Dealers tune a scooter's belt pulley by fitting or leaving out one small spacer, which widens the belt groove and lowers the belt's starting radius by 1 mm. The belt's flanks slope at 14° each. The spacer sits on a 15 mm crankshaft between a sleeve 22 mm across and a steel land that bears from 15.8 to 20.4 mm diameter; it must not stand out past the sleeve, and the nut squeezes it with 39 kN. One goes in each of 50,000 kits a year.

Lowering the belt by 1 mm between two 14° flanks takes 2 × tan 14° = 0.50 mm of extra groove, so the shim is 0.5 mm thick.

The land bears on 131 mm², and 39 kN puts about 300 MPa on it. Soft strip could yield and let the nut lose its clamp. Hard spring steel strip does not, and its rolled thickness needs no grinding.

It is a plain ring, pierced and blanked in one stroke. The 15.1 mm hole slips over the shaft with 0.1 mm to spare. The outside is 21.6 mm: it covers the whole land, and stays inside the 22 mm sleeve even when the ring sits off centre.

CAD program (CadQuery, mm):

```python
"""Shim."""

import cadquery as cq

SHAFT_HOLE = 15.1
SHIM_D, SHIM_T = 21.6, 0.5

shim = (
    cq.Workplane("XY")
    .circle(SHIM_D / 2)
    .circle(SHAFT_HOLE / 2)
    .extrude(SHIM_T)
)

result = shim
```
